Inside a robot's wrist, a short shaft carries the drive of the last axis from one mitre gear to another through a hollow hub of 14.5 mm bore. Take the first gear's apex as zero, with the second apex at +140 mm: the gears, of 10 mm bore with 3 × 8 mm keys, fill −21.5 to −10.5 mm and 118.5 to 129.5 mm, and ball bearings of 10 × 26 × 8 mm fill −30 to −22 mm and 110 to 118 mm. Shims of 0.5 mm set each gear's place. The bearing at 110 mm locates the shaft and the other floats. Peak torque is 1.1 N m at up to 1,900 rpm, in grease. We need 300 a year, and both gears must be removable from their own ends.

Everything goes on from the two ends, so the shaft needs a thick middle and two thin ends. I turn it from 12.7 mm bright bar in C45. The middle keeps the bar's own surface and clears the hub by 0.9 mm all round.

The ends are 10 mm, for gears and bearings. The keyseats leave 8.2 mm, where the peak shear stress is roughly 16 × 1,100 / (π × 8.2³) = 10 MPa, so the bores set the diameter and not the strength.

One shoulder, at 110 mm, stops the locating bearing. The other, at −9.5 mm, leaves room for two shims before the first gear.

Each end has an M4 thread for a screw and washer that clamp gear, shims and bearing together. The shaft, 158 mm long, stops 1 and 0.5 mm short of the washers, so that they press on the stack. The two keyseats are milled in line.

CAD program (build123d, mm):

```python
"""Cross shaft."""

import math
from typing import NamedTuple
from build123d import *

HEAD_Y = 140  # axis 4 to axis 6, along axis 5
STOCK = 3  # on the machined faces of castings; this shaft has none
LEAD = 0.5  # lead-in of bores, spigots and shaft ends
SHIM = 0.5  # thickness of one shim; shims are chosen to set the backlash of the mitre gears
PITCH = {3: 0.5, 4: 0.7, 5: 0.8, 6: 1, 8: 1.25, 10: 1.5, 12: 1.75}
KEYWAY = {3: (1.8, 1.4, 3), 5: (3, 2.3, 5), 6: (3.5, 2.8, 6), 8: (3.1, 2, 5)}  # DIN 6885, by width: depth in the shaft and in the hub, height; 8 x 5 is its low key
MARK_WIDE, MARK_INTO = 6, 3  # of the zero marks
X, Y, Z = Vector(1, 0, 0), Vector(0, 1, 0), Vector(0, 0, 1)
B6000 = (10, 26, 8)


class Holes(NamedTuple):
    """A set of like holes. kind: drill, ream or tap (d is then the thread)."""
    at: list
    way: Vector
    d: float
    depth: float
    kind: str = "drill"
    seat: tuple = ()  # counterbore or spot face: diameter, depth
    sink: float = 0  # countersink diameter
    pitch: float = 0
    beyond: float = 0  # how deep the core hole goes

    @property
    def lead(self):
        return self.pitch or PITCH[self.d]

    @property
    def core(self):
        """Diameter and depth of the tapping hole."""
        return round(self.d - self.lead + 0.001, 1), self.beyond or self.depth + 2 * self.lead


class Bore(NamedTuple):
    """A round seat, from its mouth at `at` down `way`, with a lead-in."""
    at: Vector
    way: Vector
    d: float
    depth: float
    lead: float = LEAD
    over: float = STOCK + 3  # cast metal that may stand before the mouth


class Mark(NamedTuple):
    """A zero mark: a slot in a rim, open along `out`. At an axis's zero one gauge blade enters the slots of both its links."""
    at: Vector
    out: Vector
    way: Vector
    depth: float = 6


def along(at, way=Z, side=None):
    """The place at `at` with its z along `way` and its x toward `side`."""
    return Location(Plane(Vector(at), side or (Y if abs(Vector(way).X) > 0.9 else X), way))


def tapped(at, way, d, depth, **more):
    return Holes([Vector(p) for p in at], way, d, depth, "tap", **more)


def broken(points):
    """An outline of (diameter, z) or (diameter, z, chamfer) corners as (radius, z) points."""
    flat, out = [Vector(p[0] / 2, p[1]) for p in points], []
    for k, p in enumerate(points):
        sides = (flat[k - 1], flat[(k + 1) % len(flat)]) if len(p) > 2 and p[2] else ()
        out += [flat[k] + (q - flat[k]).normalized() * p[2] for q in sides] or [flat[k]]
    return [(round(v.X, 4), round(v.Y, 4)) for v in out]


def half_section(points):
    return Face(Wire.make_polygon([(r, 0, z) for r, z in broken(points)]))


def round_body(points, at=Location()):
    return at * Solid.revolve(half_section(points), 360, Axis.Z)


def hole_body(h):
    steps = [(h.seat[0], -STOCK - 3), h.seat, (h.d, h.seat[1])] if h.seat else [(h.sink, -1), (h.sink, 0), (h.d, (h.sink - h.d) / 2)] if h.sink else [(h.d, -1)]
    steps += [(h.d, h.depth)] + ([(h.core[0], h.depth), h.core] if h.kind == "tap" else [])
    return round_body([(0, steps[0][1]), *steps, (0, steps[-1][1])])


def bore_body(b):
    mouth = [(b.d + 2 * b.lead, -b.over), (b.d + 2 * b.lead, 0), (b.d, b.lead)] if b.lead else [(b.d, -b.over)]
    return round_body([(0, -b.over), *mouth, (b.d, b.depth), (0, b.depth)], along(b.at, b.way))


def mark_outline(m):
    radius = MARK_WIDE / 2
    return along(m.at - m.way - m.out * MARK_INTO, m.way, m.out) * belt([(radius, 0, radius), (radius + 8, 0, radius)])


def machine(*features):
    """Takes bores, marks and holes off the part that is being built."""
    cutters = [bore_body(f) for f in features if isinstance(f, Bore)]
    cutters += [Solid.extrude(mark_outline(f), f.way * (f.depth + 1)) for f in features if isinstance(f, Mark)]
    cutters += [along(p, f.way) * hole for f in features if isinstance(f, Holes) for hole in [hole_body(f)] for p in f.at]
    if cutters:
        add(cutters, mode=Mode.SUBTRACT)


def belt(circles, inset=0):
    """The face inside a band laid counter-clockwise round circles (x, y, r); it passes outside those of negative r."""
    spots = [(Vector(x, y), r - inset) for x, y, r in circles]
    pairs = list(zip(spots, spots[1:] + spots[:1]))
    turns = [math.atan2((b - a).Y, (b - a).X) - math.acos((r - s) / (b - a).length) for (a, r), (b, s) in pairs]
    pieces, out = [], lambda t: Vector(math.cos(t), math.sin(t))
    for k, ((a, r), (b, s)) in enumerate(pairs):
        sweep = (turns[k] - turns[k - 1]) % math.tau - (math.tau if r < 0 else 0)
        pieces.append(Edge.make_three_point_arc(*(a + out(turns[k - 1] + sweep * f) * r for f in (0, 0.5, 1))))
        pieces.append(Edge.make_line(a + out(turns[k]) * r, b + out(turns[k]) * s))
    return Face(Wire(pieces))


HEAD_FLOOR = 118


def key_place(shaft, width, z):
    """The floor of a keyseat on the x side of a shaft along z."""
    return along((shaft / 2 - KEYWAY[width][0], 0, z), X, Z)


def cut_keyseat(shaft, width, length, z):
    with BuildSketch(key_place(shaft, width, z), mode=Mode.PRIVATE) as seat:
        SlotOverall(length, width)
    extrude(seat.sketch, width, mode=Mode.SUBTRACT)


CROSS_BEARING_Y = HEAD_FLOOR - B6000[2]


class Mitre(NamedTuple):
    """A stock mitre gear. Its apex is the origin and it lies along z."""
    module: float
    teeth: int
    wide: float
    bore: float
    hub: float
    shim: float  # outside diameter
    front: float
    back: float  # of its shim
    key: tuple  # width, length, middle
    screw: tuple  # thread, length, place


MITRE_6 = Mitre(1.5, 18, 5.5, 10, 18, 12, 10.5, 22, (3, 8, 15.5), (3, 3, 18))
CROSS_BAR = 12.7
CROSS_SHIMS = 2
CROSS_STACK = (-MITRE_6.back - B6000[2], HEAD_Y - MITRE_6.front)  # where the washers lie
CROSS_ENDS, CROSS_SHOULDER = (CROSS_STACK[0] + 1, CROSS_STACK[1] - 0.5), CROSS_SHIMS * SHIM - MITRE_6.front
CROSS_SHAFT = [(0, CROSS_ENDS[0]), (MITRE_6.bore, CROSS_ENDS[0], LEAD), (MITRE_6.bore, CROSS_SHOULDER), (CROSS_BAR, CROSS_SHOULDER, 0.3), (CROSS_BAR, CROSS_BEARING_Y, 0.3), (MITRE_6.bore, CROSS_BEARING_Y),
               (MITRE_6.bore, CROSS_ENDS[1], 0.3), (0, CROSS_ENDS[1])]
CROSS_THREADS = [tapped([Z * z], way, 4, 8) for z, way in zip(CROSS_ENDS, (Z, -Z))]
CROSS_KEYS = [(MITRE_6.bore, *MITRE_6.key[:2], z - MITRE_6.key[2]) for z in (0, HEAD_Y)]


def keyed(outline, keys, *holes):
    with BuildPart() as shaft:
        revolve(half_section(outline), Axis.Z)
        for key in keys:
            cut_keyseat(*key)
        machine(*holes)
    return shaft.part


result = keyed(CROSS_SHAFT, CROSS_KEYS, *CROSS_THREADS)
```
